We need a cross member for the base of a hand-pushed site trolley. It ties the two side bars together a little forward of their middle, so that the base stays square when one wheel hits a sill.

The side bars are mild steel tubes, 25 mm high, with their tops 135 mm above the floor. Their inner faces are 410 mm apart, and the member is welded to both. Loaded, the trolley weighs 67 kg; allow for half of that, 330 N, pushing one side bar toward the other. Boots, rubble and wet mortar will scrape it every day, and nobody will touch up paint down there. 300 a year.

The load is small, so wear and welding decide this part. I use 304 tube, which does not depend on paint that boots would scrape off. It is welded to the mild steel bars with 309L filler, because plain steel wire would leave a brittle seam that can crack.

The section is 50 x 25 x 1.2 mm, laid flat. Its 25 mm height matches the side bars, so top and bottom come flush, and the 50 mm width gives each joint a long weld against racking. The push of 330 N on about 170 mm² of wall is only 2 MPa.

It is sawn square to 410 mm, the gap between the bars. Welding closes both ends, so a 3 mm hole in the underside, 40 mm from one end, lets the hot air out while the last seam is closed. The tube is too long to tumble, so its end edges are broken 0.3 mm by brushing at the bench.

The model, in FreeCAD:

```python
"""Cross tube, along X from the middle of one end. Z is up, and z = 0 lies 122.5 mm above the floor."""

import FreeCAD as App
import Part
from FreeCAD import Vector

EDGE_BREAK = 0.3  # on cut edges that a hand meets
VENT_D = 3
RAIL = (50, 25, 1.2, 2.5)  # this cross tube's section
BASE_W = 50
TROLLEY_W = 510


def slab(w, h, start, end, r):
    box = Part.makeBox(end - start, w, h, Vector(start, -w / 2, -h / 2))
    corners = [e for e in box.Edges if abs(e.Vertexes[0].X - e.Vertexes[1].X) > 1]
    return box.makeFillet(r, corners)


w, h, wall, r = RAIL
length = TROLLEY_W - 2 * BASE_W

blank = slab(w, h, 0, length, r)
blank = blank.cut(slab(w - 2 * wall, h - 2 * wall, -w, length + w, r - wall))
blank = blank.cut(Part.makeCylinder(VENT_D / 2, wall + 2, Vector(40, 0, -h / 2 - 1)))

# outer and inner edges of both sawn ends
borders = [e for e in blank.Edges if min(abs(e.CenterOfMass.x), abs(e.CenterOfMass.x - length)) < 1e-4]
result = blank.makeChamfer(EDGE_BREAK, borders)
Part.show(result)
```
